Users set the flame by turning a wheel at the foot of the torch, and the torch also stands on it. Measure from the table, z = 0, on the grip's axis.

The wheel drives a knurled brass adjuster, 9.4 mm across, from z 0.8 to 7.2. A gas can reaches the adjuster from below, so its end must stay open. Above is the tank's floor at z 9, 23 mm across. Two lugs hang from it down to z 5.8, between radii 7.6 and 10 mm. They must stop the wheel 60° either side of its middle setting, where the x axis lies midway between them; their flanks lie 1 mm beyond the radial lines at 60°. The grip's sleeve, 30 mm outside and 28.8 mm inside, ends at z 7.3 and doesn't turn. The wheel rises and falls by about 0.1 mm as it turns. Expect 1 Nm against a stop, from wet or greasy fingers. Quantity: 200,000 a year.

Standing steadily calls for the widest foot that still matches the grip, so the wheel is 30 mm across at its shoulder. It is moulded in ABS, with 32 flutes for wet fingers. They run out at the foot, so they open along the mould's pull.

The shoulder is at 6.9 mm, 0.4 mm below the sleeve, which covers the wheel's rise. A lip goes on up inside the sleeve with 0.25 mm of clearance and closes the gap to view.

A 13 mm hub with a 9.3 mm bore presses on the 9.4 mm knurl and leaves it open from below. Two ribs, 2 mm thick, join hub and rim on the x axis. Their tops are at 8.2 mm, 0.8 mm under the tank, and overlap the lugs by 2.4 mm. At 1 Nm each takes 1000 / (2 × 8.8) = 57 N. Floor and rim are about 2 mm thick, to mould evenly.

The model, in CadQuery:

```python
"""Flame wheel."""

import math
import cadquery as cq

DRAFT = 0.6
PLAY = 0.25  # between the lip and the sleeve, all round
GRIP_D, SLEEVE_WALL = 30, 0.6
SLEEVE_Z = 7.3
WHEEL_GAP = 0.4  # the wheel is pressed on up to a feeler, and runs clear of the sleeve
WHEEL_H = SLEEVE_Z - WHEEL_GAP
WHEEL_WALL = 2
FLUTES, FLUTE_W, FLUTE_TOP, FLUTE_DEPTH = 32, 1.2, 4.5, 0.4
TANK_Z = 9
STOP_T = 2
SEAL_BORE = 10
SLEEVE_BORE = GRIP_D - 2 * SLEEVE_WALL
ADJUSTER = dict(knurl=(9.4, 6.4), land=(SEAL_BORE - 0.1, 3), groove=(7.7, 2), lip=(SEAL_BORE - 0.1, 2.6), collar=(11.5, 1.2))

hub_d, hub_h, bore = 13, 6.5, ADJUSTER["knurl"][0] - 0.1
inside = GRIP_D / 2 - WHEEL_WALL
points = [
    (bore / 2 - 0.03, 0), (GRIP_D / 2 - 0.15, 0), (GRIP_D / 2, WHEEL_H), (SLEEVE_BORE / 2 - PLAY, WHEEL_H),
    (SLEEVE_BORE / 2 - PLAY - 0.05, WHEEL_H + 3), (inside + 0.05, WHEEL_H + 3),
    (inside - 0.1, WHEEL_WALL), (hub_d / 2 + 0.1, WHEEL_WALL), (hub_d / 2, hub_h), (bore / 2 + 0.03, hub_h),
]
section = (
    cq.Sketch()
    .polygon(points + points[:1])
    .vertices(cq.selectors.BoxSelector((0, WHEEL_WALL - 0.1, -1), (GRIP_D, WHEEL_WALL + 0.1, 1)))
    .fillet(0.6)
    .reset()
    .vertices(cq.selectors.NearestToPointSelector((GRIP_D / 2, 0, 0)))
    .fillet(0.7)
    .reset()
)
piece = cq.Workplane("XZ").placeSketch(section).revolve(360, (0, 0, 0), (0, 1, 0))

# stop ribs, widest at the foot
rib_h = TANK_Z - 2.3
spread = 2 * rib_h * math.tan(math.radians(DRAFT))
ribs = (
    cq.Workplane("XY", origin=(0, 0, TANK_Z - 0.8 - rib_h))
    .pushPoints([(9.6, 0), (-9.6, 0)])
    .rect(7.8 + spread, STOP_T + spread)
    .extrude(rib_h, taper=DRAFT)
)
piece = piece.union(ribs)

flute = (
    cq.Workplane("XY")
    .circle(FLUTE_W / 2)
    .extrude(FLUTE_TOP + 1)
    .faces(">Z")
    .edges()
    .fillet(0.5)
    .rotate((0, 0, 0), (0, 1, 0), 2)
    .translate((GRIP_D / 2 + FLUTE_W / 2 - FLUTE_DEPTH - 0.2, 0, -1))
)
for i in range(FLUTES):
    piece = piece.cut(flute.rotate((0, 0, 0), (0, 0, 1), i * 360 / FLUTES))

result = piece
```
